- Last gear of a small gearbox: it turns the output shaft at up to 200 rpm, both ways, in grease.
- Driven by an idler with 17 teeth, module 0.6, 20 degrees, on an axis 16.5 mm away.
- Heights are from the stop on the shaft. The idler's teeth run from -5.3 to 5.3 mm, but another gear uses them below -1.3 mm. A bearing's inner ring stands at 5.55 mm.
- The shaft is 10.02 mm across there, with a flat 4.2 mm from its centre. The gear must not turn or creep on it.
- Torque 0.49 N m at peak, 2.6 N m in a short stall.
- Make 200,000 a year.

The centre distance sets 38 teeth: 2 x 16.5/0.6 - 17. A flat gear with straight teeth and one level is the easiest shape to press and sinter, so it is sintered steel with the bore broached to size.

The width is 5 mm. It stays within the free part of the idler and stops 0.55 mm short of the bearing. In a stall the tooth force is 2,600/11.4 = 228 N, which gives 228/(5 x 0.6 x 0.38) = 200 MPa at the tooth root; at peak torque it is under 40 MPa, so I leave the teeth unhardened.

The bore is a 10 mm circle cut by a flat at 4.2 mm. The 0.02 mm press on the round part keeps the gear in place, and the flat carries the torque if the press slips. More than 5 mm of metal stands between bore and tooth roots.

CAD program (CadQuery, mm):

```python
"""Output gear."""

from math import acos, asin, cos, degrees, pi, radians, sin, sqrt, tan
import cadquery as cq

PRESSURE_ANGLE, BACKLASH = 20, 0.07  # each tooth is thinned by BACKLASH modules
SPUR_M = 0.6
OUT_TEETH = 38
OUT_W = 5
OUT_BORE = 10
KEY_FLAT = 4.2


def polar(r, angle, centre=(0, 0)):
    return centre[0] + r * cos(radians(angle)), centre[1] + r * sin(radians(angle))


def gear_outline(module, teeth):
    """Involute teeth, the first centred on +x."""
    pitch_r, alpha = module * teeth / 2, radians(PRESSURE_ANGLE)
    base, root, tip = pitch_r * cos(alpha), pitch_r - 1.25 * module, pitch_r + module

    def half_angle(r):
        roll = acos(min(1, base / r))
        return degrees((pi / 2 - BACKLASH) / teeth + tan(alpha) - alpha - tan(roll) + roll)

    start = max(base, root + 0.4 * module)
    radii = [start + (tip - start) * (k / 4) ** 1.5 for k in range(5)]

    # root fillets, each tangent to the root circle and to the radial foot of a flank
    fillet = 0.3 * module
    centre_r = root + fillet
    foot_r = sqrt(centre_r**2 - fillet**2)
    spread = degrees(asin(fillet / centre_r))
    foot = half_angle(start)
    side = foot + spread

    outline = cq.Workplane("XY").moveTo(*polar(root, -side))
    for i in range(teeth):
        a = 360 / teeth * i
        rising = [polar(r, a - half_angle(r)) for r in radii]
        falling = [polar(r, a + half_angle(r)) for r in reversed(radii)]
        outline = (
            outline
            .threePointArc(
                polar(fillet, a - foot - spread / 2 + 135, polar(centre_r, a - side)),
                polar(foot_r, a - foot),
            )
            .lineTo(*rising[0])
            .spline(rising[1:], includeCurrent=True)
            .threePointArc(polar(tip, a), falling[0])
            .spline(falling[1:], includeCurrent=True)
            .lineTo(*polar(foot_r, a + foot))
            .threePointArc(
                polar(fillet, a + foot + spread / 2 - 135, polar(centre_r, a + side)),
                polar(root, a + side),
            )
            .threePointArc(polar(root, a + 180 / teeth), polar(root, a + 360 / teeth - side))
        )
    return outline.close()


def keyed_bore():
    r = OUT_BORE / 2
    y = sqrt(r**2 - KEY_FLAT**2)
    return cq.Workplane("XY").moveTo(KEY_FLAT, -y).threePointArc((-r, 0), (KEY_FLAT, y)).close()


gear = gear_outline(SPUR_M, OUT_TEETH).extrude(OUT_W).cut(keyed_bore().extrude(OUT_W))

result = gear
```
